- Closes the filler of a small water tank in a robot's side. It is opened by a finger at every filling and must not get lost.
- Datum: filler axis where it meets the outer wall, mm, "along" meaning round the wall.
- Filler neck: bore 7.0, flush with the wall, at least 7 deep.
- Wall: 2.8 thick, curved at radius 67.8, leaning 7° inward toward its foot, 15 high; the filler is 9.6 above its lower edge.
- A slot 2.6 wide goes through the wall at 12.5 to one side.
- A recess behind the wall's face runs from the filler neck to 25 on the side away from the slot. On the slot's side the face is filled flush.
- Nothing may stand more than 4 off the wall.
- Air must get in as water is used, about 0.1 to 0.25 ml a minute, yet the tank must not leak when the filler points down.
- 30,000 a year.

One piece of silicone can be stopper, handle and tether at once. It is pressed and cured in a two-plate mould, and soft enough for its bead and stud to strip out.

The stopper is hollow and carries a bead of 7.5 mm in the 7.0 mm bore. The hollow lets the bead give way, so it seals without a hard push.

A flap 31.5 x 9.6 x 1.6 mm follows the wall's curve. It stops 15 mm past the filler, so 10 mm of the recess stays open and a finger gets under it; a small ridge gives it hold. With the ridge it stands up to 3.3 mm off the wall, at the ridge's lower end. At the flap's other end a 2.6 mm stud passes through the slot, and its 4 mm head keeps the plug on the robot.

Air enters through a 1 mm hole. It is too narrow for air and water to pass each other, so with no other way in for air the water stays put.

The part in build123d (millimetres):

```python
"""Filler plug, drawn where it sits in the robot: the brief's datum is at x = 67.8, y = 75, z = 29.6.
x points out of the wall, z up, and the slot lies toward -y. The chassis's band is the brief's wall."""

import math
from build123d import *

END_Y = 74
FLOOR_Z = 20
SEAM_Z = 35
BAND = [(FLOOR_Z, 66.6, 60.7), (SEAM_Z, 68.5, 62.5)]
CHASSIS_WALL = 2.8
DRAFT = 1
FILLER_Y, FILLER_Z, FILLER_BORE = 75, 29.6, 7
FLAP_Y, FLAP_H, FLAP_T, TETHER_Y, TETHER_D = (58.5, 90), 9.6, 1.6, 62.5, 2.6  # the plug's flap lies along the band, and a stud tethers it
VENT_D = 1  # in the plug: air follows the water that is sprayed, and surface tension keeps the rest in


def turned(profile, at=(0, 0)):
    """A profile of (radius, z), revolved about the upright through at."""
    return Solid.revolve(Face(Wire.make_polygon([(r, 0, z) for r, z in profile])), 360, Axis.Z).translate((*at, 0))


def rod(at, z0, z1, d):
    return turned([(0, z0), (d / 2, z0), (d / 2, z1), (0, z1)], at)


def post(at, root, tip, d, draft=DRAFT):
    """A drafted boss or core, d across at its tip."""
    return turned([(0, root), (d / 2 + abs(tip - root) * math.tan(math.radians(draft)), root), (d / 2, tip), (0, tip)], at)


def rib(x0, x1, y0, y1, root, tip, draft=DRAFT):
    """A drafted block, of the given size at its tip."""
    rim = lambda z, g: Wire.make_polygon([(x0 - g, y0 - g, z), (x1 + g, y0 - g, z), (x1 + g, y1 + g, z), (x0 - g, y1 + g, z)])
    return Solid.make_loft([rim(root, abs(tip - root) * math.tan(math.radians(draft))), rim(tip, 0)], ruled=True)


def plan(z, end_r, waist, inset=0):
    hollow = (END_Y ** 2 / (end_r - waist) - end_r - waist) / 2
    share = (end_r - inset) / (end_r + hollow)
    x, y = share * (waist + hollow), END_Y * (1 - share)
    corners = [(x, -y, z), (x, y, z), (-x, y, z), (-x, -y, z)]
    middles = [(waist - inset, 0, z), (0, END_Y + end_r - inset, z), (inset - waist, 0, z), (0, inset - END_Y - end_r, z)]
    return Wire([Edge.make_three_point_arc(corners[k], middles[k], corners[(k + 1) % 4]) for k in range(4)])


def band(z0, z1, inset=0):
    """The chassis's outside between two heights."""
    row = lambda z: [a + (b - a) * (z - FLOOR_Z) / (SEAM_Z - FLOOR_Z) for a, b in zip(*BAND)]
    return Solid.make_loft([plan(*row(z), inset) for z in (z0, z1)], ruled=True)


def across_band(y):
    """A place whose z points out through the band, from x = 0."""
    return Plane((0, y, FILLER_Z), x_dir=(0, 1, 0), z_dir=(1, 0, 0)).location


def band_x(y):
    """The band's outside at the filler's height."""
    r = BAND[0][1] + (BAND[1][1] - BAND[0][1]) * (FILLER_Z - FLOOR_Z) / (SEAM_Z - FLOOR_Z)
    return math.sqrt(r ** 2 - (y - END_Y) ** 2)


r, face, wall, stud = FILLER_BORE / 2, band_x(FILLER_Y), band_x(TETHER_Y) - CHASSIS_WALL - 0.3, TETHER_D / 2
with BuildPart() as plug:
    with BuildSketch(Plane.YZ.offset(55)), Locations((sum(FLAP_Y) / 2, FILLER_Z)):
        RectangleRounded(FLAP_Y[1] - FLAP_Y[0], FLAP_H, 3)
    extrude(amount=20)
    add(band(FLOOR_Z, SEAM_Z, -FLAP_T) - band(FLOOR_Z, SEAM_Z), mode=Mode.INTERSECT)
    add(across_band(FLAP_Y[1] - 2) * rib(-0.9, 0.9, -3, 3, band_x(FLAP_Y[1] - 2) + 0.8, band_x(FLAP_Y[1] - 2) + FLAP_T + 1.2, 5))  # a ridge for the finger
    add(across_band(FILLER_Y) * turned([(0, face + 0.7), (r + 0.03, face + 0.7), (r + 0.03, face - 2.4), (r + 0.25, face - 3), (r + 0.25, face - 3.6), (r - 0.4, face - 4.8), (0, face - 4.8)]))
    add(across_band(TETHER_Y) * turned([(0, face - 0.3), (stud, face - 0.3), (stud, wall), (stud + 0.7, wall), (stud + 0.7, wall - 0.5), (stud - 0.5, wall - 1.8), (0, wall - 1.8)]))
    add(across_band(FILLER_Y) * post((0, 0), face - 4.8, face, FILLER_BORE - 2.4), mode=Mode.SUBTRACT)
    add(across_band(FILLER_Y) * rod((0, 0), face, face + FLAP_T + 1, VENT_D), mode=Mode.SUBTRACT)

result = plug.part
```
